Clamps the rubber bush that seals and grips a flexing cable where it enters a housing. Depths are from the gland's mouth.

- Gland: M8 x 1 thread 5 mm deep, then a 7 mm bore to 8.5 mm, where the bush rests on a cone.
- Bush: 4 mm long when free, to be squeezed by about 0.5 mm.
- Cable: 4 mm across, already threaded through. It bends sideways just outside the mouth each time a joint swings.
- At two of the four places the mouth lies at the bottom of a slot only 8.4 mm wide.
- 0.7 bar of gas inside; sewage with ammonia outside.
- Four in each crawler, 800 a year.

The 8.4 mm slot rules out a hexagon head, so the screw is a threaded sleeve no wider than its own M8 x 1 thread. It is turned from 303 stainless, since its outer end stands in sewage.

A nose 6.6 mm across and 1.5 long fits the 7 mm bore and presses on the bush at its mouth. With the nose 5 mm deep, 3.5 mm is left for the 4 mm bush: the half millimetre of squeeze that is asked for. The screw then stands 1.5 mm out of the mouth.

The bore is 4.3 mm. At the outer end it flares to 5.4 mm, so the cable doesn't bend over a sharp edge.

A slot 1.7 mm wide and 1.2 deep across the end takes a tube key, which slips over the cable.

CAD program (CadQuery, mm):

```python
"""Gland screw. Squeezes the bush, which seals and grips the cable; its mouth is flared for the bend."""

import cadquery as cq

BUSH_L = 4
BUSH_SQUEEZE = 0.5
GLAND_M = 8
GLAND_DEPTH = 8.5
GLAND_NOSE = 1.5
GLAND_TIP = GLAND_DEPTH - BUSH_L + BUSH_SQUEEZE

GLAND_TOP = 1.5
GLAND_PROFILE = [(2.15, -GLAND_TIP), (3.3, -GLAND_TIP), (3.3, GLAND_NOSE - GLAND_TIP), (GLAND_M / 2, GLAND_NOSE - GLAND_TIP), (GLAND_M / 2, GLAND_TOP - 0.5), (3.5, GLAND_TOP), (2.7, GLAND_TOP), (2.15, 0)]

screw = cq.Workplane("XZ").polyline(GLAND_PROFILE).close().revolve(360, (0, 0), (0, 1))
screw = screw.cut(
    cq.Workplane("XY", origin=(0, 0, GLAND_TOP)).rect(GLAND_M + 2, 1.7).extrude(-1.2)  # for a slotted tube key
)

result = screw
```
